At the top of a robot's column a white shoulder cover hangs inside the skin, and the joint between them must be closed against dust and wiping water, without a rigid link. At the joint the shoulder is a rounded square about 282 mm wide with corners of about 81 mm; the skin's inner faces lie 145 mm from the centre with 85 mm corners, but 148 mm over the middle 90 mm of each side, where flat strips bridge the gap between the panels. The joint is 17.5 mm deep and open at the top, and 50 robots are built each year.

The joint's width jumps by 3 mm where the strips begin, so a plain cord of one thickness would leak there. A ring cut to the joint's own outline follows it.

It is cut by laser from 8 mm closed-cell foam, which takes up no water, and is glued round the shoulder. The opening is 281 mm square, so the ring goes on lightly stretched.

Outside, the ring is 1.5 mm larger than the skin on every side. Under the panels it is 6 mm wide and squeezed by a quarter. Under the strips a 90 mm long step makes it 9 mm wide and squeezed by a sixth. That closes the joint, yet the foam gives way when shoulder and skin don't quite line up.

The part in build123d (millimetres):

```python
"""Shoulder seal. Stuck round the shoulder; panels squeeze it by a quarter, and strips by a sixth."""

from build123d import *

CORE = 290
CORE_R = 85
CORNER = CORE / 2 - CORE_R
SKIN, MARGIN = 3, 15
SEAL_T, SEAL_IN, SEAL_SQUEEZE = 8, 140.5, 1.5  # closed-cell foam fills the joint of shoulder and skin up to the skin's edge

half = CORE / 2 + SEAL_SQUEEZE
with BuildPart() as seal:
    with BuildSketch():
        RectangleRounded(2 * half, 2 * half, half - CORNER)
        with PolarLocations(0, 2, 0, 180):
            RectangleRounded(2 * (CORNER - MARGIN), 2 * (half + SKIN), 1)
        RectangleRounded(2 * SEAL_IN, 2 * SEAL_IN, SEAL_IN - CORNER, mode=Mode.SUBTRACT)
    extrude(amount=SEAL_T)

result = seal.part
```
